In a posable toy arm, this part carries the hand on the forearm, lets it turn 90 degrees each way, and makes it stay. Heights are from the cuff's lower end, up into the forearm.

- Cuff floor: 0 to 1.6 mm, with a 10.25 mm hole.
- Friction ring: bore 10, cord 1.5, lying on that floor; it wants a fifth of its cord squeezed.
- Stops in the rear of the cuff: 8 to 10 mm to each side of the axis, faces 2.02 behind it, up to 4.5 high.
- Hand: rim 31 across, which bears on the cuff's lower end and so keeps the ring from lifting the hand; boss 5.4 across, top at -1.2, with a rib 1.1 thick through it from -1.4 down. A 2.6 x 8 screw enters from above, head 4.9 across.
- Free room in the cuff: radius 14, up to 8 high.
- Torque at a stop: 0.45 N m. Pull on the hand: 67 N.
- Two in each toy, 200,000 a year.

A flanged bush does all three jobs. It is moulded in acetal, which turns in a plastic cuff with little wear, and parted under the flange.

The flange's underside sits at 2.8 mm. That leaves 1.2 for the 1.5 cord, which is the squeeze asked for. At 14.6 across it can't follow a pull through the hole. The shank is 10.1 at the flange and tapers a little for draft.

A lug 4 wide reaches 10.5 from the axis and meets the stops after 90 degrees each way. There 0.45 N m is 50 N at 9 mm. With 1.7 mm of overhang on a section 1.4 x 4, it bends at about 23 N/mm².

Below, a 5.6 socket centres the hand's boss and a 1.4 slot takes its rib, so the hand turns with the bush and not on the screw. The screw's head sinks in a 5.4 well over a 1.6 floor.

The part in CadQuery (millimetres):

```python
"""Wrist bush."""

import math
import cadquery as cq

DRAFT = 0.6  # on ribs, bosses and bores
BIG_CLEAR, BIG_BOSS, BIG_WELL, BIG_FLOOR = 2.8, 5.4, 5.4, 1.6  # tapping screw 2.6 with its boss and well
SQUEEZE = 0.2  # of the friction rings in elbows and wrists
ARM_WALL = 1.5
WRIST_D, WRIST_RING, WRIST_LUG, LUG_W = 10, (10, 1.5), 10.5, 4


def tan(degrees):
    return math.tan(math.radians(degrees))


WRIST_FLANGE, PALM_BOSS = ARM_WALL + 0.1 + (1 - SQUEEZE) * WRIST_RING[1], -1.2  # heights over the cuff's end


def make_wrist_bush():
    """: screwed to the palm, it turns in the cuff and presses the friction ring."""
    top_r, bottom = (WRIST_D + 0.1) / 2, PALM_BOSS - 2
    body = (
        cq.Workplane("XZ")
        .polyline([
            (0, bottom),
            (top_r - (WRIST_FLANGE - bottom) * tan(DRAFT), bottom),
            (top_r, WRIST_FLANGE),
            (0, WRIST_FLANGE),
        ])
        .close()
        .revolve(360, (0, 0, 0), (0, 1, 0))
    )
    flange = cq.Workplane("XY", origin=(0, 0, WRIST_FLANGE)).circle(WRIST_D / 2 + 2.3).extrude(1.4)
    lug = (
        cq.Workplane("XY", origin=(0, -WRIST_LUG / 2, WRIST_FLANGE))
        .rect(LUG_W, WRIST_LUG)
        .extrude(1.4)
        .edges("|Z")
        .fillet(0.5)
    )

    # the well for the screw's head, its clearance hole, and the socket for the boss
    floor, socket_r = PALM_BOSS + BIG_FLOOR, (BIG_BOSS + 0.2) / 2
    bore = (
        cq.Workplane("XZ")
        .polyline([
            (0, -5),
            (socket_r, -5),
            (socket_r, PALM_BOSS),
            (BIG_CLEAR / 2, PALM_BOSS),
            (BIG_CLEAR / 2, floor),
            (BIG_WELL / 2, floor),
            (BIG_WELL / 2 + (6 - floor) * tan(DRAFT), 6),
            (0, 6),
        ])
        .close()
        .revolve(360, (0, 0, 0), (0, 1, 0))
    )
    slot = cq.Workplane("XY", origin=(0, 0, -5)).rect(20, 1.4).extrude(PALM_BOSS + 5)

    return body.union(flange.union(lug)).cut(bore).cut(slot)


result = make_wrist_bush()
```
